For the index fingers, a toy transmitter has a push button on each upper corner. Datum: top of the switch plunger under the button, z outward, in mm.

- Switch: plunger 2.4 across, in the middle of the button, travel 0.5. No rattle at rest.
- Case: a rounded corner of radius 16, its outer face at z 4.6 in the middle, wall 1.6. The opening is 11.6 x 7.6 with nearly round ends, shared by both halves of the case.
- The button is laid in before the case closes and must not come out afterwards.
- It has to be found by touch and told from the white case by eye.
- Finger pressure only. 200,000 a year.

The opening does the guiding. The button's body is 11 x 7 mm at its foot, 0.3 mm free all round, and tapers 1° outward so that it leaves the mould and doesn't bind. At rest it ends at z 7, about 2.4 mm proud of the case, with its top edge rounded by 0.8 mm. That is enough to find by touch and still leaves it proud when pressed.

A flange of 13 x 8.6 mm, 1.6 mm thick, is larger than the opening on every side and keeps the button in.

Solid, the button would sink and cool slowly. Two pockets core it from below and leave a web of about 1.2 mm across the middle. That web stands right on the plunger. The flange's thickness holds it down there. The wall's inner face, of radius 14.4 mm, is at z 3.0 in the middle and falls by 1.55 mm to z 1.45 at the flange's ends, 6.5 mm out. A flange of 1.1 mm could rise about 0.4 mm before it met the wall, and the button would rattle. At 1.6 mm its ends bear on the wall and keep the plunger pressed in by 0.1 to 0.2 mm of its 0.5. ABS in black, moulded in a plain two-part mould, gives the contrast without painting.

CAD program (CadQuery, mm):

```python
"""Shoulder button. The top of the switch plunger, the brief's z = 0, is at z = 9.34 here."""

import math
import cadquery as cq

DRAFT = 1.0
SHOULDER = (11, 7)


def lean(height, angle=DRAFT):
    return abs(height) * math.tan(math.radians(angle))


def oblong(width, length, r):
    """A rectangle with round corners, as a sketch."""
    return cq.Sketch().rect(width, length).vertices().fillet(r).reset()


foot, flange = 9.3, 1.6                                     # the flange's ends bear on the case's wall and keep the switch lightly pressed
rise = 5.5

button = (
    cq.Workplane("XY", origin=(0, 0, foot))
    .placeSketch(oblong(SHOULDER[0] + 2, SHOULDER[1] + 1.6, 3.6))
    .extrude(flange)
)

lower = oblong(*SHOULDER, SHOULDER[1] / 2 - 0.1)
upper = oblong(*(size - 2 * lean(rise) for size in SHOULDER), SHOULDER[1] / 2 - 0.1 - lean(rise))
shoulder = (
    cq.Workplane("XY", origin=(0, 0, foot + flange))
    .placeSketch(lower, upper.moved(cq.Location((0, 0, rise))))
    .loft(ruled=True)
)
button = button.union(shoulder).faces(">Z").edges().fillet(0.8)

# cored on both sides of the web that presses the switch
for x in (-2.4, 2.4):
    core = (
        cq.Workplane("XY", origin=(x, 0, foot))
        .placeSketch(oblong(3.6, SHOULDER[1] - 2.8, 1.5))
        .extrude(15 - foot, taper=DRAFT)
    )
    button = button.cut(core)

result = button
```
